- Distance piece between a robot's side wall and the upright plate that carries a guide for the track's upper run.
- Wall: flat aluminium with a through M6 thread.
- Plate: 8 mm thick, its inner face 54 mm from the wall. It has an upright slot for M6, so that the guide's height can be set.
- One M6 x 70 screw passes through plate and post into the wall and clamps them, with about 6 kN.
- Load: 200 N downward on the plate at each post, when somebody leans on the track.
- Mud and water all round.
- 40 are made a year.

The screw holds everything together by its clamping force, so the post only has to be a stiff tube with square ends. It is 54 mm long, bored 6.6 mm for the screw, turned from 6061 bar and painted.

The outside diameter follows from the load. The plate's 200 N acts 58 mm from the wall and tries to lever the foot open with 11.6 N m. With 18 mm outside, 17 mm within its chamfer, the foot stays closed up to F (D² + d²) / 8D = 6 kN x 2.45 mm = 14.7 N m, so the screw sees hardly any change of load.

The other end presses on both sides of the plate's slot and holds it by friction. Both ends are chamfered by 0.5 mm outside.

The part in build123d (millimetres):

```python
"""Carrier post."""

from build123d import *

MAIN_S = 224
HALF = 166
CARRIER_T = 8
CARRIER_POST = [(6.6, 0), (18, 0, 0.5), (18, MAIN_S - CARRIER_T / 2 - HALF, 0.5), (6.6, MAIN_S - CARRIER_T / 2 - HALF)]


def broken(profile):
    """The (radius, height) corners of a turned profile, with its chamfers."""
    corners, out = [Vector(p[0] / 2, p[1]) for p in profile], []
    for k, p in enumerate(profile):
        ends = [corners[k] + (corners[(k + j) % len(profile)] - corners[k]).normalized() * p[2] for j in (-1, 1)] if len(p) > 2 else [corners[k]]
        out += [(e.X, e.Y) for e in ends]
    return out


def half_section(profile):
    return Face(Wire.make_polygon([(r, 0, z) for r, z in broken(profile)]))


with BuildPart() as post:
    revolve(half_section(CARRIER_POST), Axis.Z)

result = post.part
```
